This upright carries one corner of a crop cart's deck, on the side of the wheel that faces the plants. A drive box hangs behind it. The datum is the top corner that faces the plants.

- At the top it forms a corner with a horizontal tube, 40 mm deep and 25 mm wide, that runs outward. The corner should have no open tube end.
- A lengthwise tube, 35 mm high, meets its rear face, centred 392.5 mm below the datum.
- Two M6 bolts for the box pass through it from front to back, 17.5 mm outward and 50 and 92 mm down. They run in sleeves of 10 mm outside diameter.
- Its foot is 450 mm below the datum. A plastic cap closes it and reaches 15 mm up its outside.
- Worst forces at axle height, 430 mm down: 280 N upward, 52 N sideways and 70 N lengthwise.
- Plants begin 35 mm from its inner face. Rain and mud.
- 120 a year.

I take a 35 x 25 mm tube with 2 mm walls in 6063-T6, its broad side across the cart. The 25 mm depth matches the horizontal tube, so both faces are flush for the box.

Sideways the leg sees 52 x 430 / 2,125 = 11 MPa at the top. Lengthwise the weakest place is the upper bolt hole: 70 x 380 / 1,300 = 20 MPa, even without counting the sleeve.

The top is mitred. The cut drops 40 mm across the 35 mm width, so it meets the matching cut on the deeper horizontal tube, and the weld closes both ends. Two 10.2 mm holes through both walls take the sleeves, which keep the bolts from crushing the tube. They lie on the centre line, where sideways bending is least.

The leg is 450 mm long and runs 40 mm past the lengthwise tube. It is sawn from stock and drilled in a jig.

CAD program (CadQuery, mm):

```python
"""Near inner leg. The origin is the middle of the tube, with z up and +x toward the plants; the brief's datum is at x = 17.5, z = 225."""

import cadquery as cq

DECK_Z = 720
TUBE_WALL, TUBE_R = 2, 1
RAIL_H = 25
UNDER_Z = DECK_Z - RAIL_H
SLEEVE_HOLE = 10.2
FRAME_D = 25  # depth of headers, legs and lower rails
HEADER_H, INNER_LEG_W = 40, 35
LEG_SCREW_Z = (645, 603)
LEG_FOOT_Z = 245
LEG_L = UNDER_Z - LEG_FOOT_Z


def on_leg(zs):
    return [(0, z - LEG_FOOT_Z - LEG_L / 2) for z in zs]


w, h, length, mitre = INNER_LEG_W, FRAME_D, LEG_L, HEADER_H

tube = (
    cq.Workplane("XY")
    .box(w, h, length)
    .edges("|Z")
    .fillet(TUBE_R)
    .cut(cq.Workplane("XY").box(w - 2 * TUBE_WALL, h - 2 * TUBE_WALL, length))
)

mitre_waste = (
    cq.Workplane("XZ")
    .moveTo(w / 2, length / 2)
    .line(-2 * w, -2 * mitre)
    .line(0, 3 * mitre)
    .line(2 * w, 0)
    .close()
    .extrude(h, both=True)
)

sleeve_holes = (
    cq.Workplane("XZ")
    .pushPoints(on_leg(LEG_SCREW_Z))
    .circle(SLEEVE_HOLE / 2)
    .extrude(h, both=True)
)

result = tube.cut(mitre_waste).cut(sleeve_holes)
```
